Behind a switch, a window stays open through which a finger could touch 400 V bars. Design the guard that shuts it.

Datum: x = 0 on the inner face of the safety screen's right side, y = 0 at the window's mid-height, z = 0 on the steel mounting plate. The screen side, 2 mm thick, stops at y = ±93. The back of the switch's steel base lies at z = 86. The nearest live edge is at x = -31, and 8 mm of air to it must stay free. On the other side a support foot begins at x = 42. The plate has M4 threads at x = 15, y = ±60.

No gap may let a 12 mm test finger through. The guard sees no load beyond a hand's push, indoors. The panel is built 600 times a year.

A simple angle does it: one wall to close the window and one foot to hold it. I cut it by laser from 2 mm galvanised sheet and bend it once; the zinc is enough indoors without paint.

The wall stands at x = 0 to 2, in line with the screen's side, so the two read as one surface. It is 180 mm long and 83 mm high. That leaves 3 mm to the screen at each end and 3 mm to the switch's base, far less than a 12 mm finger, yet enough to drop the switch in without touching.

The foot turns outward, away from the bars. The live edge keeps its full 31 mm, and the screws lie outside the guarded space. They must be driven before the switch goes in: its base then covers them, about 80 mm above their heads, and leaves no room for a straight screwdriver. At 24 mm wide the foot takes the two M4 screws in 4.5 mm holes and ends 18 mm short of the support.

CAD program (build123d, mm):

```python
"""Rear guard. Stands on the plate in line with the screen's right side, and shuts the window behind the switch's base."""

from build123d import *

PLATE_T = 2
SCREEN_GAP = 3
REAR_GUARD_FOOT = 24
REAR_GUARD_HOLES = ((15, -60), (15, 60))
RISER_H = 86
SHELL_Y = 90
CLEAR = {3: 3.4, 4: 4.5, 5: 5.5, 6: 6.6, 8: 9, 10: 11}
CUT = Mode.SUBTRACT


def holes(d, places, plane=Plane.XY, reach=200):
    """Through holes in the open part, square to a plane."""
    with Locations(*[plane.location * Pos(x, y) for x, y in places]):
        Cylinder(d / 2, 2 * reach, mode=CUT)


def folded(middle, t):
    """The section of a strip bent at right angles along its middle line, with an inside radius of its thickness."""
    points = [Vector(p) for p in middle]
    ways = [(b - a).normalized() for a, b in zip(points, points[1:])]
    normals = [Vector(-w.Y, w.X) * (t / 2) for w in ways]
    shifts = [normals[0], *(a + b for a, b in zip(normals, normals[1:])), normals[-1]]
    left, right = ([p + s * side for p, s in zip(points, shifts)] for side in (1, -1))
    with BuildSketch() as section:
        Polygon(*right, *left[::-1], align=None)
        for i, (a, b) in enumerate(zip(ways, ways[1:]), 1):
            inner, outer = (left[i], right[i]) if a.cross(b).Z > 0 else (right[i], left[i])
            fillet(section.vertices().sort_by_distance(inner)[0], t)
            fillet(section.vertices().sort_by_distance(outer)[0], 2 * t)
    return section.sketch


t = PLATE_T
with BuildPart() as guard:
    with BuildSketch(Plane.XZ):
        add(folded([(REAR_GUARD_FOOT, t / 2), (t / 2, t / 2), (t / 2, RISER_H - SCREEN_GAP)], t))
    extrude(amount=SHELL_Y, both=True)
    holes(CLEAR[4], REAR_GUARD_HOLES)

result = guard.part
```
